Four posts hold the top plate of a small quadcopter 32 mm above its deck; that makes 800 a year. Take the deck's upper face as zero height.

Both plates are 2 mm laminate. An M3 × 8 screw comes through each of them into the post, tightened to 0.6 N m. The posts stand upright and carry the top plate with a 100 g battery pack strapped to it.

On the two rear posts slides a printed antenna holder, whose ribs grip a diameter of 6 mm over the last 7.5 mm at each end. A 2.5 mm cable tie goes round one of these posts at a height of 13.3 mm and must not wander up or down far. All four are to be the same part. The craft flies outdoors, and every gram counts.

A screw of 8 mm through a 2 mm plate leaves 6 mm in the post, so I thread each end M3 to a depth of 8 mm and the screw cannot bottom. The post is turned from 6061 bar and is the same at both ends, so it cannot be fitted upside down.

The ends are 6 mm across for 7.5 mm, as the antenna holder's ribs ask. Between them the post narrows over short cones to 4.5 mm. This saves mass and gives the cable tie a waist to stay in.

At 0.6 N m an M3 screw pulls about 0.6 / (0.2 × 0.003) = 1,000 N. The end face bears on some 14 mm² of laminate round the hole, so about 70 MPa. The tapping drill runs on into the waist and leaves a wall of 1 mm there. That section sees the pack's load and the tightening torque, but not the screw's pull. Both outer edges have a 0.3 mm chamfer.

The model, in OpenSCAD:

```openscad
// Standoff.

$fn = 96;

BAY_H = 32;
POST_D = 6;
POST_WAIST = 4.5;
POST_END = 7.5;
POST_CONE = 1.5;
POST_THREAD = 8;

POST_PROFILE = [
    [POST_D / 2 - 0.3, 0],
    [POST_D / 2, 0.3],
    [POST_D / 2, POST_END],
    [POST_WAIST / 2, POST_END + POST_CONE]
];

bore = [
    [0, POST_THREAD + 2.5],
    [1.25, POST_THREAD + 2.05],
    [1.25, POST_THREAD],
    [1.5, POST_THREAD],
    [1.5, 0]
];

// A body of revolution about z from corners (radius, z).
module turned(profile) {
    rotate_extrude() polygon(profile);
}

half = concat(bore, POST_PROFILE);

turned(concat(
    half,
    [for (i = [len(half) - 1 : -1 : 0]) [half[i][0], BAY_H - half[i][1]]]
));
```
